Between a gripper's piston and its three jaws, one part must turn 4 mm of axial travel into 4 mm of radial travel, both ways and equally at 0, 120 and 240°. Measured from the floor of its chamber, on which it must stop when closed, a 9.5 mm guide bore with a quad ring runs 10.7 mm down, the piston's seat with an M5 screw lies 19.7 mm down, and a cover closes the 18 mm chamber 11.8 mm up; the part goes in from above through three radial slots 8.2 mm wide, and the jaws' solid inner ends can be drawn back to 11.3 mm from the axis to let it pass. Each jaw offers a T-slot sloping inward and up at 45°, 8.2 mm wide and 2.73 mm high, open 4.4 mm toward the axis, its lips' flanks, if drawn on down, meeting floor level at radius 10.5 mm; when closed, the lips themselves end 0.53 mm above the floor and reach in, on both sides of that opening, to 2.6 mm from the axis as measured along the jaw; up to 730 N pulls down, at worst on one jaw, in grease, and 1,000 are made a year.

It slides under load on its stem and ribs, so I use 16MnCr5, turned, milled on the arms, case hardened, and ground on stem and ribs.

Three webs 4 mm wide each carry a rib at 45°, 8 mm wide and 2.7 mm thick. The rib's back pushes the jaw out and its two inner flanks pull it in. With one jaw taking all 730 N, the flanks see about 940 N on an estimated 17 mm², or 55 MPa, which hardened steel bears.

The arms end at radius 10.8 mm, so they pass the drawn-back jaws with 0.5 mm to spare. The head is 5.5 mm high; raised by 4 mm it stays 2.3 mm under the cover.

The stem is 9.44 mm for a close sliding fit. A 9 mm relief under the head lets the grinding wheel run out, and a 1 mm cone at the tip spares the seal. Between the webs the stem is cut 1.3 mm lower to clear the jaws' lips.

The model, in CadQuery:

```python
"""Wedge."""

import math
import cadquery as cq

JAW_ANGLES = (0, 120, 240)
PITCH = {2: 0.4, 3: 0.5, 5: 0.8}  # ISO 261, coarse
RUN_OUT = 1.6  # pitches of drilled hole under a thread
DRILL_POINT = 140
SEAL_LEAD_L, SEAL_LEAD_R = 1, 0.4  # the cone that a quad ring rides up
STEM_BORE = 9.5
WEDGE_H, ARM_END, ARM_CORNER = 5.5, 10.8, 0.8  # three arms, which reach into the jaws
WEB_W, WEB_FILLET = 4, 1.6
WEB_ROOT = 1.3  # between the webs the stem is cut down, 0.3 clear of the jaws' lips
RIB_W, RIB_T, RIB_START = 8, 2.7, 5.5  # the sloping head of each arm, blunt at both ends
RAMP_ANGLE, HOOK_R = 45, 10.5  # the ribs' gripping flanks meet z = 0 at this radius
SLOPE = math.radians(RAMP_ANGLE)
STEM_D, STEM_L = STEM_BORE - 0.06, 19.7
STEM_RELIEF_D, STEM_RELIEF_W = 9, 0.8  # run-out for the grinding wheel
STEM_THREAD_DEPTH = 9.5
UP = (True, True, False)


def polar(r, angle, aside=0):
    """The point r out along that angle, and so far to its left."""
    c, s = math.cos(math.radians(angle)), math.sin(math.radians(angle))
    return r * c - aside * s, r * s + aside * c


def ramp_plane(foot, angle=0):
    """The plane of a hook's flank; its x climbs inward from the foot."""
    return cq.Plane(
        origin=(*polar(foot, angle), 0),
        xDir=(*polar(-math.sin(SLOPE), angle), math.cos(SLOPE)),
        normal=(*polar(math.cos(SLOPE), angle), math.sin(SLOPE)),
    )


def point_length(d):
    return d / 2 / math.tan(math.radians(DRILL_POINT / 2))


def tapped(size, depth):
    """A blind metric thread with the drill's point, upward from the origin."""
    drill = size - PITCH[size]
    drill_depth = depth + RUN_OUT * PITCH[size]
    return (
        cq.Workplane("XZ")
        .polyline(
            [
                (0, 0),
                (size / 2, 0),
                (size / 2, depth),
                (drill / 2, depth),
                (drill / 2, drill_depth),
                (0, drill_depth + point_length(drill)),
            ]
        )
        .close()
        .revolve(360, (0, 0), (0, 1))
    )


# Three webs, each with a sloping rib: its back pushes a jaw out, its two flanks pull it in
half_gap = 180 / len(JAW_ANGLES)
corner_r = WEB_W / 2 / math.sin(math.radians(half_gap))
outline = []
for angle in JAW_ANGLES:
    outline += [
        polar(ARM_END, angle, -WEB_W / 2),
        polar(ARM_END, angle, WEB_W / 2),
        polar(corner_r, angle + half_gap),
    ]
webs = (
    cq.Sketch()
    .polygon(outline + outline[:1])
    .vertices(cq.selectors.BoxSelector((-WEB_W, -WEB_W, -1), (WEB_W, WEB_W, 1)))
    .fillet(WEB_FILLET)
)

wedge = cq.Workplane("XY").placeSketch(webs).extrude(WEDGE_H)
for angle in JAW_ANGLES:
    ramp = ramp_plane(HOOK_R, angle)
    wedge = wedge.cut(cq.Workplane(ramp).box(2 * ARM_END, RIB_W, WEDGE_H, centered=UP))
    wedge = wedge.union(cq.Workplane(ramp).box(2 * ARM_END, RIB_W, RIB_T, centered=UP))

head = (
    cq.Workplane("XY", origin=((ARM_END + RIB_START) / 2, 0, 0))
    .rect(ARM_END - RIB_START, RIB_W)
    .extrude(WEDGE_H)
    .edges("|Z and >X")
    .chamfer(ARM_CORNER)
)
plan = cq.Workplane("XY").placeSketch(webs).extrude(WEDGE_H)
for angle in JAW_ANGLES:
    plan = plan.union(head.rotate((0, 0, 0), (0, 0, 1), angle))
wedge = wedge.intersect(plan)

# The stem, with a lead-in for its seal
stem = (
    cq.Workplane("XZ")
    .polyline(
        [
            (0, 0),
            (STEM_RELIEF_D / 2, 0),
            (STEM_RELIEF_D / 2, -STEM_RELIEF_W),
            (STEM_D / 2, -STEM_RELIEF_W),
            (STEM_D / 2, -STEM_L + SEAL_LEAD_L),
            (STEM_D / 2 - SEAL_LEAD_R, -STEM_L),
            (0, -STEM_L),
        ]
    )
    .close()
    .revolve(360, (0, 0), (0, 1))
)
root = (
    cq.Workplane("XY")
    .circle(ARM_END)
    .extrude(-WEB_ROOT)
    .cut(cq.Workplane("XY").placeSketch(webs).extrude(-WEB_ROOT))
)
wedge = (
    wedge.union(stem)
    .cut(root)
    .cut(tapped(5, STEM_THREAD_DEPTH).translate((0, 0, -STEM_L)))
)

result = wedge
```
